This part carries the anti-tip roller at the back of a golf trolley and keeps the golfer's heels off it. Sizes are from the roller's axis.

- Roller: 72 mm across and 56 mm wide, with hubs 59 mm wide over their ends.
- It turns on a 6 mm rivet with a grip of 65 mm.
- At the front the part joins an aluminium plate 60 mm wide and 5 mm thick. The plate's front face is 43 mm ahead, its top edge 39.5 mm above and its lower edge 10 mm below. Its two upper corners are chamfered by 2.5 mm, to clear the inside of a bend.
- Load: 490 N upward on the roller.
- The top and the upper part of the back must be covered. The roller must reach the ground first when the trolley tips 13 degrees back.
- Rain and mud; 3,000 a year.

One folded sheet can be bearing, cover and guard together. I choose 5052-H32 because it folds without cracking at an inside radius equal to its 2.5 mm thickness, and it welds to the front plate. Each side takes half the load at the rivet: 245 / (6 × 2.5) = 16 MPa.

The sides stand 60 mm apart inside, which leaves 0.5 mm beside each hub and fits the plate, and 65 mm outside, which is the rivet's grip. They end 10 mm below the axis, level with the plate, so 26 mm of the roller stays exposed. The top clears the roller by 3.5 mm.

The rear flange folds down by 50 degrees to cover the upper part of the back, down to 11 mm above the axis, and clears the roller by 3.3 mm. An error of 1 degree in the fold takes 0.3 mm of that. A fold of 57 degrees covers 3 mm more, but passes within 0.9 mm of the roller; there an error of 1 degree takes 0.4 mm, and grit jams the roller. The flange is 1 mm narrower at each side than the top, so the bends do not tear where they meet. Its free corners are rounded. The rivet holes are drilled in line after folding.

The part in FreeCAD (millimetres):

```python
"""Roller hood. The origin is on its top face, 42 mm above the roller's axis; the front points to -y."""

import math
import FreeCAD as App
import Part
from FreeCAD import Vector

SIDES = (1, -1)  # left, right


def sin(degrees):
    return math.sin(math.radians(degrees))


def cos(degrees):
    return math.cos(math.radians(degrees))


ROLLER_PIN = 6
HOOD_T, HOOD_W, HOOD_RISE, HOOD_TOP = 2.5, 65, 42, (-43, 17)
HOOD_SIDE_L = 47
HOOD_REAR_L = 36
HOOD_REAR_ANGLE = 50  # clears the roller by 3.3; a steeper fold comes nearer


def folded_flange(thickness, radius, angle, leg, width):
    """A flange that leaves the sheet's underside at the origin, along +x, and folds down; its width is centred on y."""
    def on_bend(r, a):
        return Vector(r * sin(a), -width / 2, r * cos(a) - radius)

    way = Vector(cos(angle), 0, -sin(angle))
    inner_start, inner = on_bend(radius, 0), on_bend(radius, angle)
    outer_start, outer = on_bend(radius + thickness, 0), on_bend(radius + thickness, angle)
    section = Part.Wire([
        Part.Arc(inner_start, on_bend(radius, angle / 2), inner).toShape(),
        Part.LineSegment(inner, inner + way * leg).toShape(),
        Part.LineSegment(inner + way * leg, outer + way * leg).toShape(),
        Part.LineSegment(outer + way * leg, outer).toShape(),
        Part.Arc(outer, on_bend(radius + thickness, angle / 2), outer_start).toShape(),
        Part.LineSegment(outer_start, inner_start).toShape(),
    ])
    return Part.Face(section).extrude(Vector(0, width, 0))


HOOD_HALF = HOOD_W / 2 - 2 * HOOD_T  # of the flat top
HOOD_MID, HOOD_TOP_L = sum(HOOD_TOP) / 2, HOOD_TOP[1] - HOOD_TOP[0]
HOOD_CORNER, HOOD_TIP_CORNER, HOOD_RELIEF = 10, 5, 1

hood = Part.makeBox(2 * HOOD_HALF, HOOD_TOP_L, HOOD_T, Vector(-HOOD_HALF, HOOD_TOP[0], -HOOD_T))

for side in SIDES:
    flange = folded_flange(HOOD_T, HOOD_T, 90, HOOD_SIDE_L, HOOD_TOP_L - HOOD_RELIEF)
    flange.rotate(Vector(0, 0, 0), Vector(0, 0, 1), 0 if side > 0 else 180)
    flange.translate(Vector(side * HOOD_HALF, HOOD_MID - HOOD_RELIEF / 2, -HOOD_T))
    hood = hood.fuse(flange)
hood = hood.removeSplitter()

# the lower rear corners of the sides
bottom, rear = hood.BoundBox.ZMin, HOOD_TOP[1] - HOOD_RELIEF
corners = [e for e in hood.Edges
           if abs(e.CenterOfMass.z - bottom) < 0.01 and abs(e.CenterOfMass.y - rear) < 0.01]
hood = hood.makeFillet(HOOD_CORNER, corners)

flange = folded_flange(HOOD_T, HOOD_T, HOOD_REAR_ANGLE, HOOD_REAR_L, 2 * (HOOD_HALF - HOOD_RELIEF))
tip_corners = [e for e in flange.Edges if abs(e.Length - HOOD_T) < 1e-5 and e.CenterOfMass.z < 0]
flange = flange.makeFillet(HOOD_TIP_CORNER, tip_corners)
flange.rotate(Vector(0, 0, 0), Vector(0, 0, 1), 90)
flange.translate(Vector(0, HOOD_TOP[1], -HOOD_T))
hood = hood.fuse(flange).removeSplitter()

hood = hood.cut(Part.makeCylinder(ROLLER_PIN / 2 + 0.1, 2 * HOOD_W, Vector(-HOOD_W, 0, -HOOD_RISE), Vector(1, 0, 0)))

result = hood
Part.show(result)
```
